A warning spotlight and a camera hang in front of a driverless truck's steel arch, on a carrier that must come off for service. Design the two side pieces that join the carrier to the arch.

Use y rearward from the cabinet's wall fronts and z from the floor. The arch's front face is at y 125 and runs from z 1,957 to 2,012. A head housing sits above, from z 2,012 upward and from y 65 back. The carrier's arms have outer faces 30 mm either side of the middle, with M5 threads at y 52, z 1,959 and 1,978. Lamp leads rise between the pieces at y 114.

Carrier, lamp and camera weigh about 1.1 kg, centred near y −40, and see shocks of 3 g. Two per truck, so 600 a year.

The weight is centred about 165 mm in front of the arch, so each piece is a flat plate on edge, stiff against nodding. I cut it by laser from 3 mm S235, weld it to the arch and coat it with it.

The rear edge uses the arch's full 55 mm. At 3 g the pair carries 32 N x 165 mm = 5.3 Nm, or 2.6 Nm each: over 3 x 55 mm that is only 2 MPa. Thickness therefore follows from welding and handling, not from strength.

Forward, the plate runs to y 38 and drops to z 1,922. Two 5.5 mm holes, 19 mm apart, meet the arm's threads, so the carrier can't turn and comes off with four screws in all. The top edge ends at the head's underside and slopes down in front of it.

The two plates are welded 61 mm apart, over a spacer, which leaves the leads a clear way up. The carrier is 60 mm wide over its arms, and four coats of some 0.08 mm add 0.3 mm, so between plates 60 mm apart it wouldn't slide in. At 61 mm it has 0.7 mm to spare, and the screws draw each plate in to its arm by half of that. This takes some 90 N a side and bends the plate to about 80 MPa at the weld, a third of its yield strength. Being flat, one shape serves both sides.

CAD program (CadQuery, mm):

```python
"""Lamp cheek, lying flat: x is the truck's y (rearward), y is its z (up from the floor), and z is the thickness. Two are welded to the arch, 61 apart inside."""

import cadquery as cq

ARCH_Y = 125
ARCH_W = 55
ARCH_TOP = 2012
LAMP_T = 3
LAMP_SCREW_Y = 52
LAMP_SCREW_Z = (1959, 1978)
CLEAR = {3: 3.4, 4: 4.5, 5: 5.5, 6: 6.6, 8: 9, 10: 11, 12: 13.5}


cheek = (
    cq.Workplane("XY")
    .polyline([(ARCH_Y, ARCH_TOP), (ARCH_Y, ARCH_TOP - ARCH_W), (92, 1922), (38, 1922), (38, 1992), (70, ARCH_TOP)])
    .close()
    .pushPoints([(LAMP_SCREW_Y, z) for z in LAMP_SCREW_Z])
    .circle(CLEAR[5] / 2)
    .extrude(LAMP_T)
)

result = cheek
```
